The whole weight of a crane-hung grapple passes through this pin, from two fixed supports on the grapple to a swinging link.

- Supports: bores 60.2 mm, each 39.5 mm long, outer faces 212 mm apart. The space beyond one face is free. Beyond the other, a hose bracket stands 20° aslant: its far edge, well to the side, is 57 mm out, and its near edge reaches 3 mm into the path of a 60 mm pin, 84 mm out.
- Link: two bronze bushes of 60 mm bore, 40 mm long, centred 40 mm either side of the middle. They want a ground f7 shaft and swing ±26°.
- Load: 36 kN, plus a 1.6 kNm tilting moment, so up to 38 kN on one bush.
- It must not work loose under shocks, and the lock must be visible from outside.
- An owner must be able to draw it with hand tools after years in the wet.
- Yearly need: 40.

With the load off centre, the nearer support carries up to 28 kN, at most 45 mm from the bush's centre. That is 1.26 kNm on a 21,150 mm³ section, or 60 MPa, so strength is ample. The surface matters more: 42CrMo4 is turned, hardened and ground to Ø59.95 for the bronze.

A Ø80 head, 10 mm thick, stops against the support on the free side, where the pin is drawn. Two flats 70 mm apart take a spanner while the nut is turned. The other end has an M48×3 thread for a thin castle nut, 30 mm high, with a Ø8 hole for a split pin that anyone can see. The nut, 87 mm across its corners, needs 66 mm beyond the support to come off, and the slanting hose bracket leaves it 79 mm.

The shank is 206 mm long, 6 mm less than the span, so the nut seats on the support and not on the pin's shoulder. A 6 mm groove ends the thread, a 3 mm relief under the head lets the grinding wheel run out, and a 15° nose guides the pin through the bushes.

CAD program (build123d, mm):

```python
"""Lifting pin. The head's underside, which lies on a support's outer face, is z = 0; the thread points to -z, and the supports' middle is z = -106."""

import math
from build123d import *

PIN_NOSE, PIN_NOSE_ANGLE, RELIEF_W, RELIEF_DEEP = 4, 15, 3, 0.8
POST_W = 200
LIFT_D = 60
POST_BOSS_PROUD = 6
LIFT_HEAD_D, LIFT_HEAD_T, LIFT_HEAD_AF = 80, 10, 70
LIFT_THREAD, LIFT_PITCH, LIFT_THREAD_L, LIFT_RELIEF, LIFT_SHORT = 48, 3, 36, 6, 6
COTTER_D = 8
COTTER_AT = 26.5
LIFT_PLAY = 0.05
POST_SPAN = POST_W + 2 * POST_BOSS_PROUD


def turned(outline):
    """Revolves an outline of (radius, z) about z."""
    with BuildPart(mode=Mode.PRIVATE) as body:
        with BuildSketch(Plane.XZ):
            Polygon(*outline, align=None)
        revolve(axis=Axis.Z)
    return body.part


PIN_NOSE_DROP = PIN_NOSE * math.tan(math.radians(PIN_NOSE_ANGLE))
LIFT_SHANK_L, LIFT_PIN_L = POST_SPAN - LIFT_SHORT, POST_SPAN + LIFT_THREAD_L

r, thread = (LIFT_D - LIFT_PLAY) / 2, LIFT_THREAD / 2
with BuildPart() as pin:
    add(turned([(0, -LIFT_PIN_L), (thread - LIFT_PITCH, -LIFT_PIN_L), (thread, LIFT_PITCH - LIFT_PIN_L), (thread, -LIFT_SHANK_L - LIFT_RELIEF),
                (thread - LIFT_PITCH, -LIFT_SHANK_L - LIFT_RELIEF), (thread - LIFT_PITCH, -LIFT_SHANK_L), (r - PIN_NOSE_DROP, -LIFT_SHANK_L),
                (r, PIN_NOSE - LIFT_SHANK_L), (r, -RELIEF_W), (r - RELIEF_DEEP, -RELIEF_W), (r - RELIEF_DEEP, 0), (0, 0)]))
    with BuildSketch():
        Circle(LIFT_HEAD_D / 2)
        Rectangle(LIFT_HEAD_D, LIFT_HEAD_AF, mode=Mode.INTERSECT)
    extrude(amount=LIFT_HEAD_T)
    with Locations(Location((0, 0, -POST_SPAN - COTTER_AT), (90, 0, 0))):
        Cylinder(COTTER_D / 2, LIFT_D, mode=Mode.SUBTRACT)

result = pin.part
```
